Design the housing that joins a driven wheel to a vehicle's side wall. Distances run outward from the wall's outer face.

- Wall: 5 mm thick, with a 116.4 mm hole and six 6.6 mm holes on a 134 mm circle; screws come from inside.
- Gearbox: 107 mm across, its face at 80, with a 56 mm pilot 3 mm long and four M6 threads on a 94 mm circle, screwed from the wheel's side. Its shaft centres it.
- Axle bearings: two of 35 x 62 x 14, at 91 to 105 and 127 to 141, with a 22 mm long spacer between their outer rings, kept by a 62 mm bore circlip.
- Shaft seal: 42 x 62 x 7, outside them. The turning hub begins at 154.

The wheel's middle is at 165. It carries 490 N, plus 294 N sideways at 260 mm radius, and up to 90 N·m of drive torque. Mud and water. Eight a year.

Wall pilot, gearbox seat and both bearings must share one axis, so this is a turned piece, in 6061-T6 and painted.

A 116 mm pilot, 4 mm long, sits in the wall. Behind it a 148 mm drum takes six M6 threads, 13 mm deep, and a 110 mm bore clears the gearbox. A 10 mm floor carries the gearbox on four screws. Its hole is 56.2 mm, because a tight pilot would fight the shaft that already centres the gearbox.

The nose is 78 mm across and ends at 151, which leaves 3 mm to the hub. Its bore of 61.99 mm grips the bearings' outer rings. At its root the wheel's weight and side load bend it with 490 x 0.075 + 76 = 113 N·m. On a 78/62 mm section that is 4 N/mm², so stiff seats set the wall, not strength. The circlip's groove, 65 x 2.15 mm at 141, ends 0.85 mm short of the seal.

The shaft seal leaves two ways in for water: between the drum's face and the wall, and under the heads of the four gearbox screws. Left bare, both would let it creep into the vehicle. So the drum's face is bedded on the wall in neutral-cure silicone, spread out past the six wall screws, because their holes lead inside too. Each gearbox screw gets a ring of the same silicone under its head. Whoever takes the housing off or loosens those screws must clean the joint and seal it afresh.

CAD program (OpenSCAD, mm):

```openscad
// Axle housing.

$fn = 180;

THREAD = 6;
TAP_DRILL = 5;
CLEARANCE = 6.6;
LEAD_IN = 0.5;
BEARING_FIT = 0.01;
eps = 0.01;

SIDE_THICK = 5;
HOUSING_D = 148;
HOUSING_PILOT = 116;
HOUSING_ROOM = 110;
GEARBOX_FACE = 80;
NOSE_D = 78;
NOSE_END = 151;
HOUSING_SCREWS = [134, 6];  // bolt circle diameter, count
GEARBOX_SCREWS = [94, 4];
AXLE_BEARING = ["6007", 35, 62, 14];  // name, bore, outer diameter, width
BEARING_Z = [91, 127];
GEARBOX_PILOT = 56;
GEARBOX_PLAY = 0.2;
BORE_CLIP = [65, BEARING_Z[1] + AXLE_BEARING[3], 2.15];  // DIN 472 62: groove diameter, z, width

module bolt_circle(diameter, count, z = 0, first = 0) {
    for (k = [0 : count - 1])
        rotate([0, 0, first + 360 * k / count])
            translate([diameter / 2, 0, z])
                children();
}

// Half section, with a lead-in on each square outer corner
module half_section() {
    c = LEAD_IN;
    bottom = -SIDE_THICK + 1;
    flange = GEARBOX_FACE + 10;
    pilot_r = HOUSING_PILOT / 2;
    housing_r = HOUSING_D / 2;
    nose_r = NOSE_D / 2;
    room_r = HOUSING_ROOM / 2;
    gearbox_r = (GEARBOX_PILOT + GEARBOX_PLAY) / 2;
    bearing_r = (AXLE_BEARING[2] - BEARING_FIT) / 2;

    polygon([
        // outside, upwards
        [pilot_r - c, bottom], [pilot_r, bottom + c],
        [pilot_r, 0],
        [housing_r - c, 0], [housing_r, c],
        [housing_r, flange - c], [housing_r - c, flange],
        [nose_r, flange],
        [nose_r, NOSE_END - c], [nose_r - c, NOSE_END],
        // inside, downwards
        [bearing_r + c, NOSE_END], [bearing_r, NOSE_END - c],
        [bearing_r, BEARING_Z[0]],
        [gearbox_r + c, BEARING_Z[0]], [gearbox_r, BEARING_Z[0] - c],
        [gearbox_r, GEARBOX_FACE + c], [gearbox_r + c, GEARBOX_FACE],
        [room_r, GEARBOX_FACE],
        [room_r, bottom + c], [room_r + c, bottom]
    ]);
}

module tapped(depth) {
    pilot = depth + 3;
    translate([0, 0, -eps]) {
        cylinder(d = TAP_DRILL, h = pilot + eps);
        cylinder(d = THREAD, h = depth + eps);
    }
}

// At assembly the drum's face at z = 0 and the gearbox screws' heads are bedded in silicone, against water
module axle_housing_holes() {
    bolt_circle(HOUSING_SCREWS[0], HOUSING_SCREWS[1])
        tapped(13);
    bolt_circle(GEARBOX_SCREWS[0], GEARBOX_SCREWS[1], GEARBOX_FACE - eps, 180 / GEARBOX_SCREWS[1])
        cylinder(d = CLEARANCE, h = 10 + 2 * eps);
}

difference() {
    rotate_extrude() half_section();
    translate([0, 0, BORE_CLIP[1]])
        cylinder(d = BORE_CLIP[0], h = BORE_CLIP[2]);
    axle_housing_holes();
}
```
